At the tip of each drone arm sit a position lamp and, on most arms, a radio aerial. One part holds both and closes the tube. z counts outward from the tube's end.

- Tube: 55 mm outside, 51 mm inside. An 8 mm pin, level in flight, crosses it at z −17.
- Lamp board: 44 mm across, 1.6 thick, its back at z 18; leads come from the tube.
- Lens: 58 mm outside, with a 52.2 mm bore, bonded on.
- Aerial: points down at z 10. Its SMA socket has a 9 mm square body inside, a 6.35 mm thread and a panel nut. The aerial's 12 mm foot begins 6 mm out from the socket's shoulder, and it is screwed on by hand.
- For transport the arm hangs with the lamp lowest; water must run out.
- 800 a year.

Nearly every surface is round about the tube's axis, so I turn it from 6061-T6 and anodise it. A 50.7 mm plug goes 26 mm into the tube. An O-ring in a groove steadies it there, and the pin passes through an 8.3 mm hole, so the lamp needs no fastener of its own.

Outside, a 58 mm body continues to z 18, flush with the lens. A 52 mm spigot, 3 mm high, centres the lens, and the board lies on a ledge inside it. The 36 mm bore leaves room for leads and socket.

The aerial's socket must not turn while the aerial is screwed on. A keyway, 10 mm wide, is broached along the bore and holds its square body. It leaves a 3.5 mm wall under a 14.5 mm seat, which takes the nut and the aerial's foot.

Two 3 mm drains lie just behind the board, the lowest place when the arm hangs, one on either side of the aerial.

CAD program (CadQuery, mm):

```python
"""Lamp housing."""

import math
import cadquery as cq

SMA_HOLE = 6.5
ARM_D, ARM_WALL = 55, 2
CROSS_PIN = 8
MOUNT_X = (-58, 35)
MOUNT_PIN_X = 18
LAMP_D = 58
LAMP_L = 18
LAMP_PLUG = 26
LAMP_SEAT = 52
LAMP_BOARD = 44
LAMP_RING, LAMP_GROOVE = (48, 2), (-7, -4)  # an O-ring steadies the lamp in the tube
LAMP_DRAIN = 3
LAMP_DRAIN_ANGLE = 40
ANTENNA_X = 10
LAMP_FLAT = 20.5
LAMP_FLAT_W = 10
ANTENNA_SEAT = 24
LEAD_IN = 0.5


polar = lambda r, degrees: (r * math.cos(math.radians(degrees)), r * math.sin(math.radians(degrees)))


LAMP_PLUG_R, LAMP_PLUG_BORE, LAMP_BORE = ARM_D / 2 - ARM_WALL - 0.15, 43, 36
LAMP_OUTLINE = [(LAMP_PLUG_BORE / 2, -LAMP_PLUG), (LAMP_PLUG_R - LEAD_IN, -LAMP_PLUG), (LAMP_PLUG_R, LEAD_IN - LAMP_PLUG), (LAMP_PLUG_R, 0), (LAMP_D / 2, 0), (LAMP_D / 2, LAMP_L), (LAMP_SEAT / 2, LAMP_L),
                (LAMP_SEAT / 2, LAMP_L + 3 - LEAD_IN), (LAMP_SEAT / 2 - LEAD_IN, LAMP_L + 3), (LAMP_BOARD / 2 + 0.5, LAMP_L + 3), (LAMP_BOARD / 2 + 0.5, LAMP_L), (LAMP_BORE / 2, LAMP_L),
                (LAMP_BORE / 2, 0), (LAMP_PLUG_BORE / 2, 0)]

antenna_seat = (
    cq.Workplane("XZ", origin=(0, -LAMP_D / 2, ANTENNA_X))
    .circle(14.5 / 2)
    .extrude(-(LAMP_D / 2 - ANTENNA_SEAT))
)
sma_socket = (
    cq.Workplane("XZ", origin=(0, -ANTENNA_SEAT, ANTENNA_X))
    .circle(SMA_HOLE / 2)
    .extrude(-(ANTENNA_SEAT - LAMP_BORE / 2 + 1))
)
# the mount's cross pin
lamp_pin = (
    cq.Workplane("YZ", origin=(0, 0, MOUNT_PIN_X - MOUNT_X[1]))
    .circle((CROSS_PIN + 0.3) / 2)
    .extrude(LAMP_PLUG_R, both=True)
)

groove = (
    cq.Workplane("XY", origin=(0, 0, LAMP_GROOVE[0]))
    .circle(ARM_D / 2)
    .circle(LAMP_RING[0] / 2)
    .extrude(LAMP_GROOVE[1] - LAMP_GROOVE[0])
)
flat = cq.Workplane("XY").center(0, -LAMP_FLAT / 2).rect(LAMP_FLAT_W, LAMP_FLAT).extrude(LAMP_L)

housing = (
    cq.Workplane("XZ")
    .polyline(LAMP_OUTLINE)
    .close()
    .revolve(360, (0, 0), (0, 1))
    .cut(groove)
    .cut(flat)
    .cut(antenna_seat)
    .cut(sma_socket)
    .cut(lamp_pin)
)

# just behind the board, which is the lowest place when the arm is folded
for angle in (-90 - LAMP_DRAIN_ANGLE, LAMP_DRAIN_ANGLE - 90):
    mouth = cq.Plane(
        origin=(*polar(LAMP_D / 2, angle), LAMP_L - LAMP_DRAIN / 2 - 0.5),
        xDir=(0, 0, 1),
        normal=(*polar(-1, angle), 0),
    )
    drain = cq.Workplane(mouth).circle(LAMP_DRAIN / 2).extrude((LAMP_D - LAMP_BORE) / 2 + 0.5)
    housing = housing.cut(drain)

result = housing
```
